- Outer half of a track drive's gear case. It holds oil and hangs the drive on the chassis plate.
- Datum: the seam plane and the output axis. Three shafts lie in line at 0, 57 and 108 mm.
- Bearings: output 52 x 15 at 50 to 65 mm from the seam; middle 35 x 11 at 12 to 23; input 32 x 9 at 12 to 21.
- Seals: output 47 x 7 from 74 mm, input 26 x 7 from 21.5 mm.
- The output gear, 97.8 mm across, reaches 9 mm past the seam.
- Chassis plate: face at 74 mm, 10 mm thick, hole 54.5 mm, four 9 mm holes on a 72 mm circle.
- A brake sits on the input axis at 29 mm: three M4 screws on a 72 mm circle.
- The sprocket's pull puts 3.6 kN on the output bearing.
- One design serves both sides, one of them upside down. 600 a year, in mud.

A closed shape with a deep neck suits a casting, and 600 a year do not repay a die. I choose A356, sand-cast over a core, with walls 6 mm thick as cast and 2° of draft.

The sprocket's pull puts about 3.6 kN on the output bearing. A thick neck therefore surrounds its seat, close to the chassis plate. A 54 mm spigot centres the neck in the plate, and four M8 threads go 17 mm deep into the soft metal.

Cores shift, so the room round the output gear is milled to 51.5 mm radius, 2.6 mm clear of the teeth. The seam and all bearing seats are cut in one set-up, which keeps the three axes true to each other.

Seven lugs take M5 screws and two take dowels. Two M10 × 1 ports lie 32 mm above and below the line of shafts. Whichever way up the case hangs, the lower one shows the oil level and the upper one takes a breather.

CAD program (build123d, mm):

```python
"""Outer case."""

import math
from build123d import *

BOTH = (-1, 1)
COARSE = {3: 0.5, 4: 0.7, 5: 0.8, 6: 1, 8: 1.25, 12: 1.75, 16: 2}  # thread pitches
CLEAR = {3: 3.4, 4: 4.5, 5: 5.5, 6: 6.6, 8: 9, 12: 13, 16: 17}  # clearance holes
SLIDE_FIT = 0.03
CASE_FIT = 0.01
END_FLOAT = 0.3  # between a shaft's bearings and the case's shoulders
LEAD_IN = 0.5
BEARINGS = {6002: (15, 32, 9, 20.4), 6003: (17, 35, 10, 22.8), 6202: (15, 35, 11, 21.4), 6204: (20, 47, 14, 28.6), 6205: (25, 52, 15, 33.6)}  # bore, outside, width, inner ring
TRACK_Y = 312
PLATE_GAP = 116
INNER_T = 10
INNER_Y = TRACK_Y - PLATE_GAP / 2 - INNER_T
SEAM_Y = 170
FAST_M, FAST_TEETH, FAST_WHEEL, SLOW_M, SLOW_TEETH, SLOW_WHEEL = 1, 14, 88, 1.5, 12, 64
MIDDLE_X = SLOW_M * (SLOW_WHEEL + SLOW_TEETH) / 2
INPUT_X = MIDDLE_X + FAST_M * (FAST_WHEEL + FAST_TEETH) / 2
CASE_R, CASE_WALL, CASE_DRAFT, BLEND = 57, 6, 2, 2
WHEEL_ROOM_R, WHEEL_ROOM = 51.5, 3  # milled round the output gear and beside its faces, whatever the core's shift
OUTER_FACE, OUTER_FLOOR, NECK_R, NECK_BORE_R, SPIGOT_D = 29, 23, 46, 30, 54
NECK_FACE = INNER_Y - SEAM_Y
SPIGOT_FACE = NECK_FACE + INNER_T + 3
BEARING_BOSS_R = 23
BOSS_R = 6
BOSS_ROW = 62
BOSS_H = 10
RIB_SCREWS = [(INPUT_X + BOSS_ROW * math.cos(math.radians(45)), s * BOSS_ROW * math.sin(math.radians(45))) for s in BOTH]
SEAM_SCREWS = [(-BOSS_ROW, 0), *[(x, s * BOSS_ROW) for s in BOTH for x in (0, 78)]]
CASE_SCREWS = SEAM_SCREWS + RIB_SCREWS
CASE_DOWELS = [(39, s * BOSS_ROW) for s in BOTH]
PLUG_THREAD = 10
LEVEL_HOLES, LEVEL_FACE, LEVEL_PAD_R = [(56, s * 32) for s in BOTH], OUTER_FACE + 3, 9  # the lower one fills and shows the oil's level, the upper one breathes
NECK_PCD = 72
BRAKE_PCD = 72
NECK_BEARING_AT = 50
OUTPUT_SEAL_AT = 74
OUTPUT_SEAL_D = 47
OUTPUT_WEB_D = 44
MIDDLE_BEARINGS_AT = (-41, 12)
MIDDLE_RELIEF_D = 27
INPUT_BEARING_AT = 12
INPUT_SEAL_D = 26
SLOW_AT = -11
SLOW_W = 20


def circle_of(count, diameter, start=0, centre=0):
    """Evenly spaced places on a bolt circle whose centre lies on x."""
    return [(centre + diameter / 2 * math.cos(a), diameter / 2 * math.sin(a)) for a in (math.radians(start + 360 * k / count) for k in range(count))]


NECK_SCREWS = circle_of(4, NECK_PCD, 45)
BRAKE_SCREWS = circle_of(3, BRAKE_PCD, 0, INPUT_X)


def solid_outline(outline):
    return [(0, outline[0][1]), *outline, (0, outline[-1][1])]


def bored(diameter, start, end, places=((0, 0),)):
    """The room of holes along z, to be subtracted."""
    with BuildPart(mode=Mode.PRIVATE) as room:
        with Locations(*[(x, y, (start + end) / 2) for x, y in places]):
            Cylinder(diameter / 2, abs(end - start))
    return room.part


def blind_holes(diameter, core, face, depth, deeper, places):
    """The room of tapped or reamed holes whose core is drilled deeper; the sign of depth is the way in."""
    floor = face + depth + math.copysign(deeper, depth)
    outline = [(diameter / 2, face), (diameter / 2, face + depth), (core / 2, face + depth), (core / 2, floor), (0, floor + math.copysign(0.3 * core, depth)), (0, face)]
    with BuildPart(mode=Mode.PRIVATE) as room:
        with Locations(*places):
            add(revolved(outline))
    return room.part


def tapped(size, face, depth, places):
    return blind_holes(size, size - COARSE[size], face, depth, 2 * COARSE[size], places)


def revolved(outline):
    """A piece turned about z from an outline of (radius, z)."""
    with BuildPart(mode=Mode.PRIVATE) as piece:
        with BuildSketch(Plane.XZ):
            Polygon(*outline, align=None)
        revolve(axis=Axis.Z)
    return piece.part


def drafted(radius, start, end, places=None, end_radius=None):
    """A round boss at each place, or without places the case's oval; it narrows from start to end by the draft."""
    taper = CASE_DRAFT if end_radius is None else math.degrees(math.atan((radius - end_radius) / abs(end - start)))
    with BuildPart(mode=Mode.PRIVATE) as body:
        for place in places or [None]:
            with BuildSketch(Plane.XY.offset(start)):
                with Locations(place or (INPUT_X / 2, 0)):
                    Circle(radius) if place else SlotCenterToCenter(INPUT_X, 2 * radius)
            extrude(amount=end - start, taper=taper)
    return body.part


def off_middle(x, y):
    """The way from the line of the shafts to a place on the case's wall."""
    return Vector(x - min(max(x, 0), INPUT_X), y).normalized()


def lug_faces(radius, places):
    """Round lugs at those places, which run back into the case's wall."""
    with BuildSketch(mode=Mode.PRIVATE) as faces:
        for x, y in places:
            SlotCenterPoint(Vector(x, y) - off_middle(x, y) * BOSS_R, (x, y), 2 * radius)
    return faces.sketch


def case_lugs(radius, start, end, places):
    with BuildPart(mode=Mode.PRIVATE) as body:
        for place in places:
            loft([Pos(0, 0, z) * lug_faces(radius - abs(z - start) * math.tan(math.radians(CASE_DRAFT)), [place]) for z in (start, end)], ruled=True)
    return body.part


def upright(edges):
    return edges.filter_by(lambda e: e.bounding_box().size.Z > 1)


OUTPUT_AXIS, MIDDLE_AXIS, INPUT_AXIS = [(0, 0)], [(MIDDLE_X, 0)], [(INPUT_X, 0)]


def outer_case_outside():
    with BuildPart(mode=Mode.PRIVATE) as body:
        add(drafted(CASE_R, 0, OUTER_FACE))
        fillet(body.edges().group_by(Axis.Z)[-1], 3)
        add(drafted(NECK_R, OUTER_FACE, NECK_FACE, OUTPUT_AXIS))
        add(drafted(LEVEL_PAD_R, OUTER_FACE, LEVEL_FACE, LEVEL_HOLES))
        fillet(body.edges().filter_by(GeomType.CIRCLE).filter_by(lambda e: round(e.radius, 2) in (NECK_R, LEVEL_PAD_R)), BLEND)
        add(case_lugs(BOSS_R + 0.5, 0, BOSS_H, CASE_SCREWS + CASE_DOWELS))
        fillet(upright(body.edges(Select.NEW)), BLEND)
    return body.part


def outer_case_inside():
    with BuildPart(mode=Mode.PRIVATE) as room:
        add(drafted(CASE_R - CASE_WALL, 0, OUTER_FLOOR))
        add(drafted(BEARING_BOSS_R, OUTER_FLOOR, MIDDLE_BEARINGS_AT[1], MIDDLE_AXIS), mode=Mode.SUBTRACT)
        add(drafted(BEARING_BOSS_R, OUTER_FLOOR, INPUT_BEARING_AT, INPUT_AXIS), mode=Mode.SUBTRACT)
        add(drafted(BOSS_R + 1, OUTER_FLOOR, INPUT_BEARING_AT, BRAKE_SCREWS), mode=Mode.SUBTRACT)
        fillet(room.edges().group_by(Axis.Z)[-1], BLEND)
        add(drafted(NECK_BORE_R, OUTER_FLOOR, NECK_BEARING_AT - 1, OUTPUT_AXIS))
        fillet(room.edges().group_by(Axis.Z)[-1], BLEND)
    return room.part


NECK_SHOULDER, INPUT_SHOULDER = NECK_BEARING_AT + BEARINGS[6205][2], INPUT_BEARING_AT + BEARINGS[6002][2] + END_FLOAT
MIDDLE_SHOULDERS = (MIDDLE_BEARINGS_AT[0], MIDDLE_BEARINGS_AT[1] + BEARINGS[6202][2] + END_FLOAT)
OUTER_BORES = {  # axis, diameter, mouth, floor, lead-in
    "neck bearing": (OUTPUT_AXIS, BEARINGS[6205][1] + CASE_FIT, NECK_BEARING_AT - 1, NECK_SHOULDER, LEAD_IN),
    "neck web": (OUTPUT_AXIS, OUTPUT_WEB_D, NECK_SHOULDER, OUTPUT_SEAL_AT, 0),
    "output seal": (OUTPUT_AXIS, OUTPUT_SEAL_D, SPIGOT_FACE, OUTPUT_SEAL_AT, LEAD_IN),
    "middle bearing": (MIDDLE_AXIS, BEARINGS[6202][1] + CASE_FIT, MIDDLE_BEARINGS_AT[1], MIDDLE_SHOULDERS[1], LEAD_IN),
    "middle relief": (MIDDLE_AXIS, MIDDLE_RELIEF_D, MIDDLE_SHOULDERS[1], MIDDLE_SHOULDERS[1] + 1, 0),
    "input bearing": (INPUT_AXIS, BEARINGS[6002][1] + CASE_FIT, INPUT_BEARING_AT, INPUT_SHOULDER, LEAD_IN),
    "input seal": (INPUT_AXIS, INPUT_SEAL_D, OUTER_FACE, INPUT_SHOULDER, LEAD_IN),
}
DOWEL_D = 5
DOWEL_FREE = DOWEL_D + SLIDE_FIT
THREAD_DEPTH = {"neck": 17, "case": 12, "cap": 11, "brake": 10, "motor": 16}
WHEEL_ROOM_AT = (SLOW_AT - WHEEL_ROOM, SLOW_AT + SLOW_W + WHEEL_ROOM)


def seat(axis, diameter, mouth, floor, lead):
    """The room of a bore with a lead-in at its mouth."""
    r = diameter / 2
    outline = dict.fromkeys([(r + lead, mouth), (r, mouth + math.copysign(lead, floor - mouth)), (r, floor)])
    return Pos(*axis[0]) * revolved(solid_outline(list(outline)))


with BuildPart() as case:
    add(outer_case_outside())
    add(revolved(solid_outline([(SPIGOT_D / 2, NECK_FACE), (SPIGOT_D / 2, SPIGOT_FACE - LEAD_IN), (SPIGOT_D / 2 - LEAD_IN, SPIGOT_FACE)])))
    add(outer_case_inside(), mode=Mode.SUBTRACT)
    add(bored(2 * WHEEL_ROOM_R, *WHEEL_ROOM_AT), mode=Mode.SUBTRACT)
    for bore in OUTER_BORES.values():
        add(seat(*bore), mode=Mode.SUBTRACT)
    add(bored(CLEAR[5], 0, BOSS_H, CASE_SCREWS), mode=Mode.SUBTRACT)
    add(bored(DOWEL_FREE, 0, BOSS_H, CASE_DOWELS), mode=Mode.SUBTRACT)
    add(tapped(8, NECK_FACE, -THREAD_DEPTH["neck"], NECK_SCREWS), mode=Mode.SUBTRACT)
    add(tapped(4, OUTER_FACE, -THREAD_DEPTH["brake"], BRAKE_SCREWS), mode=Mode.SUBTRACT)
    add(bored(PLUG_THREAD, OUTER_FLOOR, LEVEL_FACE, LEVEL_HOLES), mode=Mode.SUBTRACT)  # M10 x 1, for a plug DIN 908

result = case.part
```
